Each pole of our relay has a common connection: a plug blade outside, a flexible lead inside. Please design the piece between them. Zero is the base's socket face.

The socket wants a blade 2.6 x 0.5 mm, 6.4 mm long, with an eye for a soldered wire. In the base a slot of 2.76 x 0.55 mm runs from its seat, 3 mm inside, to 1.1 mm inside, then widens to 3.9 x 1.2 mm. Above the seat is a pocket, 3.27 mm wide at the bottom, whose mouth is 7.4 mm inside. Live metal must stay at least 2 mm below that mouth, to keep its distance from openings in the case.

A stranded lead of 0.5 mm² comes down the pocket along one flat side of the piece and is soldered there before assembly. Current is 10 A at 250 V; plugging in and pulling out put 5 N on it. Yearly need: 4,000,000.

The pocket leaves 2.4 mm between the seat and the highest point allowed for live metal. I make the head 2.2 mm long and 3.2 mm wide: a flat land for a lap joint with the lead, still 2.2 mm below the mouth. It needs no bend, and no hole but the blade's eye, so the part is a plain blank of 0.5 mm hard-rolled copper, silvered on the plug blade.

The head is wider than the slot by 0.22 mm a side, and those square shoulders take the pull: 5 N over 0.22 mm² is 23 MPa on the plastic, which a glass-filled base can bear. Barbs along the edges bite 0.04 mm and centre the blade. Where the slot widens, a lug is staked out of each edge to take the push of plugging in.

The blade has 1.3 mm² for 10 A. At the 1.1 mm wide solder eye, 0.75 mm² remains.

The model, in CadQuery:

```python
"""Common terminal."""

import cadquery as cq

LENGTH = 35
FLOOR_Y = 32
PIN_W = 2.6
PIN_T = 0.5
PIN_L = 6.4
LAP_Y, LAP_W = (29.8, FLOOR_Y), 3.2  # the head lies sunk in the base's pocket, with the lead soldered under it
EYE_Y, EYE_L, EYE_W = 4.3, 2.2, 1.1  # solder eye
GRIP = 2.6
TOOTH = 0.12
LUG, NICK_L = (0.45, 0.5), 1  # lugs staked from its edges bear the push of plugging in


def flipped(corners):
    return [(-x, y) for x, y in reversed(corners)]


def both(half):
    return half + flipped(half)


def grip_end(seat_y):
    """Where a terminal's slot opens into its relief."""
    return min(seat_y + GRIP, LENGTH - 1.1)


def staked_edge(seat_y):
    """A lug and the nick it is staked from, on one edge of the blade."""
    x, y, (out, length) = PIN_W / 2, grip_end(seat_y) - LENGTH, LUG
    return [(x, y), (x + out, y), (x - out * length / NICK_L, y + length + 0.25), (x, y + length + NICK_L)]


def pin_side(seat_y):
    """One edge of a plug blade once pressed in and staked, from its shoulder over two barbs and a lug to its tip."""
    x, y = PIN_W / 2, seat_y - LENGTH
    barbs = [(x, y), (x, y + 0.3), (x + TOOTH, y + 0.35), (x + TOOTH, y + 0.6), (x, y + 1),
             (x + TOOTH, y + 1.05), (x + TOOTH, y + 1.3), (x, y + 1.7)]
    return barbs + staked_edge(seat_y) + [(x, PIN_L)]


COMMON_OUTLINE = both([(LAP_W / 2, LAP_Y[0] - LENGTH), (LAP_W / 2, LAP_Y[1] - LENGTH)] + pin_side(LAP_Y[1]))

result = (
    cq.Workplane("XY")
    .polyline(COMMON_OUTLINE)
    .close()
    .extrude(PIN_T / 2, both=True)
    .edges("|Z").edges("<Y").fillet(0.5)
    .edges("|Z").edges(">Y").fillet(1)
    .cut(
        cq.Workplane("XY")
        .center(0, EYE_Y)
        .slot2D(EYE_L, EYE_W, 90)
        .extrude(PIN_T, both=True)
    )
)
```
